A drive belt's end is held in a clamp under a moving carriage, and one M6 screw pulls that clamp tight. We need the fixed piece that this screw pulls against.

Take the carriage's underside as z = 0 and the belt's centre line as y = 0. Two M8 screws come down through the carriage at y = ±34. The tension screw runs along the belt at y = 0, z = -17.4. The belt's spare tail, 50 wide, passes between z = -3.4 and -7.8 and must stay free.

Rails stand at y = ±44.5, the beam's top is 31.5 below the carriage, and a ball block begins 16 mm along the belt from the M8 screws. The pull is 2,000 N at rest and never above 3,900 N. Each track has two, so 300 a year.

A short bridge does this: two legs against the carriage and a bar under the belt. It is milled from 6061 bar, 25 × 82 × 26 mm. That leaves 3.5 mm to each rail and 5.5 mm to the beam.

The gap for the tail is 53 wide and 10 deep. Below it a bar 16 mm high carries the M6 thread, tapped through all 25 mm so that the screw has plenty of thread in aluminium. Counting the bar as simply held at the M8 screws, and less the thread's hole, its stress is 3,900 × 68 / 4 / 1,042 mm³ = 64 MPa, low for 6061-T6.

The pull acts 17.4 mm below the carriage and tries to tip the block over its edge. Each M8 then takes 3,900 × 17.4 / 12.5 / 2 = 2,700 N, which its 15 mm thread bears easily.

The part in build123d (millimetres):

```python
"""Belt anchor. It hangs under the carriage and takes a clamp's tension screw"""

from collections import namedtuple
from math import dist
from build123d import *

X = Vector(1, 0, 0)
Z = Vector(0, 0, 1)
STANDING = (Align.CENTER, Align.CENTER, Align.MIN)
CUT = Mode.SUBTRACT
PITCH = {3: 0.5, 4: 0.7, 5: 0.8, 6: 1, 8: 1.25, 10: 1.5, 12: 1.75, 16: 1.5}
BEAM_Z1 = 111
BLOCK_H = 33
CARRIAGE_Z = BEAM_Z1 + BLOCK_H
BELT_W = 50
BELT_BACK = 2
PULLEY_R = 42.05
GRIP_PLATE = 3.42
PULLEY_Z = CARRIAGE_Z - GRIP_PLATE - BELT_BACK - PULLEY_R
ANCHOR_L = 25
ANCHOR_W = 82
ANCHOR_H = 26
ANCHOR_Y = 34
TENSION_Z = PULLEY_Z + PULLEY_R - 12


def outline(points, plane=Plane.XY):
    """A closed sketch through (u, v) corners, each rounded or chamfered by its third number."""
    turn = sum(a[0] * b[1] - b[0] * a[1] for a, b in zip(points, [*points[1:], points[0]]))
    with BuildSketch(plane) as sketch:
        Polygon(*[p[:2] for p in (points if turn > 0 else points[::-1])], align=None)
        for size in {p[2] for p in points if len(p) > 2 and p[2]}:
            corners = [v for v in sketch.vertices() if any(p[2:] == (size,) and dist(p[:2], (v.X, v.Y)) < 1e-5 for p in points)]
            fillet(corners, size) if size > 0 else chamfer(corners, -size)
    return sketch.sketch


def oblong(u0, u1, v0, v1, corner=0):
    return [(u0, v0, corner), (u1, v0, corner), (u1, v1, corner), (u0, v1, corner)]


def slab(x0, x1, y0, y1, z0, z1, corner=0, mode=Mode.ADD):
    extrude(outline(oblong(x0, x1, y0, y1, corner), Plane.XY.offset(z0)), z1 - z0, mode=mode)


Bore = namedtuple("Bore", "at way d depth kind through sink")


def tapped(at, way, m, depth, through=False):
    return Bore(Vector(at), way, m, depth, "tap", through, None)


def pilot(hole):
    """Diameter and depth of the drilled hole under a thread or a reamed hole."""
    if hole.kind == "tap":
        return round(hole.d - PITCH[hole.d] + 0.01, 1), hole.depth + 3.5 * PITCH[hole.d]
    return hole.d - 0.2, hole.depth + 1


def drill(holes):
    rounds = {}
    for h in holes:
        steps = [(h.d, h.depth), h.sink, pilot(h) if h.kind != "drill" and not h.through else None]
        for size in filter(None, steps):
            rounds.setdefault(size, []).append(Plane(h.at, z_dir=h.way))
    for (d, depth), planes in rounds.items():
        with Locations(*planes):
            if depth:
                Cylinder(d / 2, depth, align=STANDING, mode=CUT)
            else:
                with Locations((0, 0, -1)):
                    Cone(d / 2 + 1, 1, d / 2, align=STANDING, mode=CUT)


ANCHOR_GAP = (BELT_W + 3, 10)


def anchor_holes():
    return [*[tapped((0, y, 0), -Z, 8, 15) for y in (-ANCHOR_Y, ANCHOR_Y)], tapped((-ANCHOR_L / 2, 0, TENSION_Z - CARRIAGE_Z), X, 6, ANCHOR_L, True)]


with BuildPart() as anchor:
    slab(-ANCHOR_L / 2, ANCHOR_L / 2, -ANCHOR_W / 2, ANCHOR_W / 2, -ANCHOR_H, 0)
    Box(ANCHOR_L, ANCHOR_GAP[0], 2 * ANCHOR_GAP[1], mode=CUT)
    drill(anchor_holes())

result = anchor.part
```
